- Lower side member of a driverless truck's welded chassis, beside the battery bay. One each side, 240 a year.
- Datum: load axle (x = 0, nose negative), floor (z = 0), truck's middle (y = 0).
- Front bulkhead's rear face at x = -592. Floor plate from z = 70 to 90, its edge at y = 400.
- Rear bulkhead from x = -165 to -150, cut back to y = 400 below z = 205 so that the member can pass.
- Body walls stand on top at z = 205, their outer faces at y = 420; nothing may stand out beyond them.
- On the door side the battery slides out over the member, its lowest point at z = 205.5.
- A load wheel of 230 mm diameter turns about x = 0, z = 115, in the same y range.
- Bending across the bay: up to about 6 kN m, at the rear bulkhead with the rated load on. Assume one side may have to carry it all.

The floor's edge and the body's outer face leave 20 mm, so I laser cut the sill from 20 mm S355 and weld it along the floor and to both bulkheads. It is 135 mm high, from the floor's underside to z = 205, where the walls stand and the battery just clears it.

As a beam it has 20 x 135² / 6 = 60,750 mm³. If one sill takes the whole 6 kN m, that gives 99 MPa, far below the yield of 345.

The sill runs on past the rear bulkhead to x = -104. There it would foul the tyre, so I cut its end to a 125 mm radius about the wheel's axis, 10 mm clear of the tread. The arc comes free with the laser's outline. The blank is flat, so one piece serves both sides.

CAD program (FreeCAD, mm):

```python
"""Sill. x and z are the truck's; y = 0 is the middle of the plate, which stands 410 to either side of the truck's middle."""

import FreeCAD as App
import Part
from FreeCAD import Vector

Y = Vector(0, 1, 0)
FRONT_WALL = (-607, -592)
FLOOR = (70, 90)
SILL_T, SILL_TOP, SILL_END = 20, 205, -104
WHEEL_R = 115
GUARD_R = 125

plate = Part.makeBox(
    SILL_END - FRONT_WALL[1],
    SILL_T,
    SILL_TOP - FLOOR[0],
    Vector(FRONT_WALL[1], -SILL_T / 2, FLOOR[0]),
)
guard = Part.makeCylinder(GUARD_R, 2 * SILL_T, Vector(0, -SILL_T, WHEEL_R), Y)

result = plate.cut(guard)
Part.show(result)
```
